Two 6204 bearings (47 mm outside, 14 mm wide) carry the shaft between a mixer's belt pulley and its pinion, and this part holds them. From its middle, the bearings lie at 15 to 29 mm on either side, with their inner rings against two shoulders on the shaft. Pinion and pulley turn with their faces 37 mm from the middle. The housing is welded on a flat steel foot, whose top is 30 mm below the shaft's axis. One end passes through a 68 mm hole in a sheet guard. In a jam the pinion loads the nearer bearing with about 4 kN. The outer rings stand still. Sand and water fall on it. Make 500 a year.

A plain tube answers all of this. At 60 mm outside it rests on the foot along a line, ready for a weld on each side, and passes the guard with 4 mm to spare all round. At 70 mm long it stays 2 mm clear of pinion and pulley.

One bore of 47.01 mm runs right through, so both seats are cut in line in one pass, and the bearings slide in, as standing rings may. With no shoulder inside, a circlip in a groove outside each bearing keeps it from moving outward, and the shaft's shoulders keep it from moving inward. The wall is 6.5 mm, and 5.25 mm under the grooves.

Mild steel is chosen for the weld. It is turned first, and the bore is finished after welding, because the foot's weld would pull it out of round.

CAD program (CadQuery, mm):

```python
"""Housing."""

import cadquery as cq

HOUSING_CLIP = (41, 49.5, 1.75)
HOUSING_D = 60
HOUSING_L = 70
SHAFT_BEARING = (20, 47, 14)
SHOULDER = 15
SEAT, HOUSING_BORE = SHOULDER + SHAFT_BEARING[2], SHAFT_BEARING[1] + 0.01  # H7: the standing rings slide in

piece = (
    cq.Workplane("XY", origin=(0, 0, -HOUSING_L / 2))
    .circle(HOUSING_D / 2)
    .circle(HOUSING_BORE / 2)
    .extrude(HOUSING_L)
    .edges("%CIRCLE")
    .chamfer(1)
)

groove = (
    cq.Workplane("XY", origin=(0, 0, SEAT + 0.1))
    .circle(HOUSING_CLIP[1] / 2)
    .circle(HOUSING_CLIP[0] / 2)
    .extrude(HOUSING_CLIP[2] + 0.1)
)

result = piece.cut(groove).cut(groove.mirror("XY"))
```
